This piece caps each end of a stator tooth and keeps the coil off the iron. There are twelve teeth, so we need 1.44 million a year.

Take radii from the motor's axis and heights from the end of the iron. The tooth is 4.6 mm wide between radii 17.6 and 24.2, with a 1.5 mm hole at 25.2 for locating you. The coil has 96 turns of 0.41 mm wire and builds up 2.1 mm at the inner end, 3 mm at the outer. Insulating paper 0.2 mm thick lines the tooth's sides and runs 1.8 mm past the iron; it must lie flat on your piece too. Two 0.6 mm pins for the wire ends stand at radius 25 along the tooth's centreline, 3.4 mm to each side.

Stay between radii 16.5 and 26.8, within your 30° share, and under 4.9 mm high. The coil runs hot, and the pins are soldered in place.

Soldered pins and a hot coil call for PPS with 40% glass, injection moulded.

The saddle is exactly as wide as the tooth, 4.6 mm, so the paper lies flat across the joint. It is 2.4 mm high: 1.8 mm for the paper's lap and 0.6 mm for the rounded edge that the wire bends over. The lap and the paper's thickness make 2 mm of path from wire to iron.

A flange at each end guides the winding; the outer one backs 2 mm of its 3 mm. The inner one is 4.6 mm high and 0.8 mm thick. The outer one is 4.4 mm high and 11.2 mm wide, and has blind 0.7 mm holes for the pins, which are glued.

The outer flange's back is flat, at radius 26, and carries the gate. A stub of 0.5 mm there still ends inside the 26.8 limit. The peg tapers from 1.4 to 1.28 mm, so it enters the hole freely. The mould parts at the face that lies on the iron.

CAD program (FreeCAD, mm):

```python
"""Tooth insulator."""

import math

import FreeCAD as App
import Part
from FreeCAD import Vector

TOOTH_W = 4.6
SHOE_X = 17.6
YOKE_X = 24.2
PEG_D, PEG_X, PEG_L = 1.5, 25.2, 2
LINER_LAP = 1.8
CAP_EDGE, CAP_DRAFT = 0.6, 0.5
CAP_BACK = 26  # a flat back: the gate's vestige, 0.5 at most, stays inside the limit at radius 26.8
CAP_T = LINER_LAP + CAP_EDGE
CAP_INNER, CAP_OUTER = (0.8, 8.4, 4.6), (11.2, 4.4)  # thickness, width, height; width, height
PIN_AT = (25, 3.4)
PIN_SEAT = 1.5
PIN_HOLE = 0.7


def make_flange(x_min, x_max, width, height):
    """Upright flange on z = 0, centred on y = 0, with draft on its four sides."""
    inset = height * math.tan(math.radians(CAP_DRAFT))
    half = width / 2
    wedge = Part.makeWedge(
        x_min, 0, -half, -half + inset, x_min + inset,
        x_max, height, half, half - inset, x_max - inset,
    )
    # a wedge narrows along y: stand it up along z
    return wedge.rotated(Vector(0, 0, 0), Vector(1, 0, 0), 90)


def make_tooth_insulator():
    """End cap of a tooth. Its saddle and flanges go on flush with the slot's walls, so that the liner lies on them; a peg, and holes for the winding pins."""
    saddle = Part.makeBox(
        YOKE_X - SHOE_X + 1, TOOTH_W, CAP_T, Vector(SHOE_X - 0.5, -TOOTH_W / 2, 0)
    )
    top_edges = [
        e for e in saddle.Edges
        if abs(e.CenterOfMass.z - CAP_T) < 1e-6
        and abs(abs(e.CenterOfMass.y) - TOOTH_W / 2) < 1e-6
    ]
    saddle = saddle.makeFillet(CAP_EDGE, top_edges)

    inner = make_flange(SHOE_X - CAP_INNER[0], SHOE_X, CAP_INNER[1], CAP_INNER[2])
    outer = make_flange(YOKE_X, CAP_BACK, CAP_OUTER[0], CAP_OUTER[1])
    cap = saddle.multiFuse([inner, outer]).removeSplitter()

    peg = Part.makeCone(PEG_D / 2 - 0.11, PEG_D / 2 - 0.05, PEG_L, Vector(PEG_X, 0, -PEG_L))
    cap = cap.fuse(peg).removeSplitter()

    for side in (-1, 1):
        cap = cap.cut(
            Part.makeCylinder(
                PIN_HOLE / 2, CAP_OUTER[1], Vector(PIN_AT[0], side * PIN_AT[1], PIN_SEAT)
            )
        )
    return cap


result = make_tooth_insulator()
Part.show(result)
```
